This part joins the wound iron pack of a hub motor to its still shaft, and leads the winding's heat inward. Axial positions count from the pack's closed-side face toward the vehicle.
- Pack: 48 mm bore, from 0 to 26 mm, pushed on from the vehicle's side. A rounded key, 5.9 mm in diameter and centred 25.8 mm from the axis, stands 1.15 mm into the bore.
- Insulating rings with a 50.2 mm bore lie on both pack faces.
- Shaft: 16.035 mm, with a 22 mm collar at 16.5 mm and a circlip at 4.5 mm. Its key is 5 mm wide and stands 2 mm proud, on the same side as the pack's.
- A turning boss, 35 mm across, reaches in to 1.5 mm.
- Four wire joints, 5.5 mm across and 12 mm long, must lie along the hub: three opposite the key, one a quarter turn away.
- 6 N m peak, up to 120 °C, 1,500 a year.

Aluminium 6061-T6 conducts heat well and turns quickly from bar. It also grows more than the iron pack, so the 0.08 mm press at the pack's seat tightens as the motor warms. At the shaft the effect is reversed: 100 K takes about 0.019 mm from the 0.035 mm press, so a keyway carries the torque. At 6 N m the key carries 6 / 0.008 = 750 N.

The 42 mm bore leaves 3.5 mm round the turning boss. A 50 mm flange stops the pack and stays inside the insulating ring. At the other end a 1 mm nose, tapered at 15°, starts the pack.

A 4 mm web joins hub and rim. Four arc windows pass the wire joints and leave spokes about 5.2 mm wide. They cut 0.2 mm into the hub, which gives the joints one smooth face to lie on. Windows and keyway run straight through for mill and broach.

The model, in OpenSCAD:

```openscad
// Stator carrier.
//
// z runs along the shaft, + toward the closed side; the pack's closed-side face, from which the brief counts, is at z = 12.
// Both keys lie on -x.

$fn = 192;
eps = 0.01;

LEAD_IN = 0.4;  // chamfer on the bores and the flange
EDGE_BREAK = 0.2;
TAPER = 15;  // degrees, of the nose that starts the pack
STATOR_BORE = 48;
SHEET_T = 0.5;
SHEETS = 52;
STACK_TOP = 12;
STACK_KEY_D = 6;  // round key between laminations and carrier
STACK_KEY_DEPTH = 1.2;
STACK_L = SHEETS * SHEET_T;
STACK_BOTTOM = STACK_TOP - STACK_L;
STACK_KEY_X = -(STATOR_BORE + STACK_KEY_D) / 2 + STACK_KEY_DEPTH;
HUB_BORE = 16;
HUB_BOTTOM = -4.5;
HUB_TOP = 7.5;
KEY_W = 5;
KEY_HUB_DEPTH = 2.3;
CARRIER_PRESS = 0.08;
CARRIER_BORE = 42;
CARRIER_FLANGE_D = 50;
CARRIER_FLANGE_T = 1.5;
HUB_D = 26;
WEB_T = 4;
CARRIER_NOSE = 1;  // tapered, beyond the pack
CARRIER_END = STACK_BOTTOM - CARRIER_NOSE;
CARRIER_TOP = STACK_TOP + CARRIER_FLANGE_T;
WINDOWS = 4;
WINDOW_W = 7;
WINDOW_ARC = 46;
WINDOW_INNER = HUB_D / 2 - EDGE_BREAK;  // the windows cut a little into the hub, so the splices lie on one smooth face
WINDOW_R = WINDOW_INNER + WINDOW_W / 2;

seat_d = STATOR_BORE + CARRIER_PRESS;

// Points along an arc, without its last one.
function arc(centre, r, from, to) =
    let (n = ceil($fn * abs(to - from) / 360))
    [for (i = [0 : n - 1])
        let (a = from + (to - from) * i / n)
        centre + r * [cos(a), sin(a)]];

// Round-ended slot along an arc about the origin, centred on +x.
module arc_slot(r, w, angle) {
    h = angle / 2;
    polygon(concat(
        arc([0, 0], r + w / 2, -h, h),
        arc(r * [cos(h), sin(h)], w / 2, h, h + 180),
        arc([0, 0], r - w / 2, h, -h),
        arc(r * [cos(h), -sin(h)], w / 2, 180 - h, 360 - h)
    ));
}

module body() {
    rotate_extrude()
        polygon([
            [HUB_BORE / 2 + LEAD_IN, HUB_BOTTOM],
            [HUB_D / 2, HUB_BOTTOM],
            [HUB_D / 2, HUB_TOP - WEB_T],
            [CARRIER_BORE / 2, HUB_TOP - WEB_T],
            [CARRIER_BORE / 2, CARRIER_END + LEAD_IN],
            [CARRIER_BORE / 2 + LEAD_IN, CARRIER_END],
            [seat_d / 2 - CARRIER_NOSE * tan(TAPER), CARRIER_END],
            [seat_d / 2, STACK_BOTTOM],
            [seat_d / 2, STACK_TOP],
            [CARRIER_FLANGE_D / 2, STACK_TOP],
            [CARRIER_FLANGE_D / 2, CARRIER_TOP - LEAD_IN],
            [CARRIER_FLANGE_D / 2 - LEAD_IN, CARRIER_TOP],
            [CARRIER_BORE / 2 + LEAD_IN, CARRIER_TOP],
            [CARRIER_BORE / 2, CARRIER_TOP - LEAD_IN],
            [CARRIER_BORE / 2, HUB_TOP],
            [HUB_BORE / 2, HUB_TOP],
            [HUB_BORE / 2, HUB_BOTTOM + LEAD_IN]
        ]);
}

difference() {
    body();

    // windows, hub keyway and stack key groove, all up to the flange
    translate([0, 0, CARRIER_END - eps])
        linear_extrude(STACK_TOP - CARRIER_END + eps) {
            for (i = [0 : WINDOWS - 1])
                rotate(i * 360 / WINDOWS)
                    arc_slot(WINDOW_R, WINDOW_W, WINDOW_ARC);
            translate([-(HUB_BORE / 2 + KEY_HUB_DEPTH), -KEY_W / 2])
                square([HUB_BORE / 2 + KEY_HUB_DEPTH, KEY_W]);
            translate([STACK_KEY_X, 0])
                circle(d = STACK_KEY_D);
        }
}
```
